The top of our tracked robot is also its load deck. Customers stand or screw up to 10 kg on it, and take it off to reach the battery.

From the hull's centre:
- The hull is 340 mm wide and 510 mm long; the deck should cover it flush.
- M4 threads lie at (±160, ±245), (±160, 0) and (0, ±245) mm. The four corners hold the deck; the other four are for customers.
- It rests on the threads' 1 mm high heads, with a foam seal round them.
- Two steel stiffeners run across its underside, 55 mm ahead of and behind the centre.

Allow 100 N anywhere on the deck. It is used outdoors, in rain showers. Annual quantity: 200.

A flat deck flush with the hull needs no folded edge, so this is one laser-cut blank of 1.5 mm DC01, 340 x 510 mm, powder-coated against rain.

The sheet alone would be too soft. With 100 N in the middle of a 300 mm span it would sag about 2 mm (0.17 × 100 × 300² / (210,000 × 1.5³)). The two stiffeners carry a load in the middle toward the edges, so the sheet can stay thin and light; near the ends it works alone and gives more. They are spot welded on before coating, which leaves no screw heads in the deck.

All eight holes are 4.5 mm for M4, which gives 0.25 mm of play all round a screw against errors in the welded hull. They lie 10 mm from the edge. The corners have a 1 mm radius. The pattern is symmetrical, so the lid fits either way round.

CAD program (build123d, mm):

```python
"""Lid."""

from build123d import *

CLEAR_M4 = 4.5
HULL_L = 510
HULL_W = 340
WALL_X, WALL_Y = HULL_W / 2, HULL_L / 2
LID_T, LID_R, LID_INSET = 1.5, 1, 10
LID_X, LID_Y = WALL_X - LID_INSET, WALL_Y - LID_INSET
LID_SCREWS = [(x, y) for y in (-LID_Y, LID_Y) for x in (LID_X, -LID_X)]
LID_HOLES = LID_SCREWS + [(LID_X, 0), (-LID_X, 0), (0, -LID_Y), (0, LID_Y)]

with BuildPart() as lid:
    with BuildSketch():
        RectangleRounded(HULL_W, HULL_L, LID_R)
    extrude(amount=LID_T)
    with Locations(*LID_HOLES):
        Hole(CLEAR_M4 / 2)

result = lid.part
```
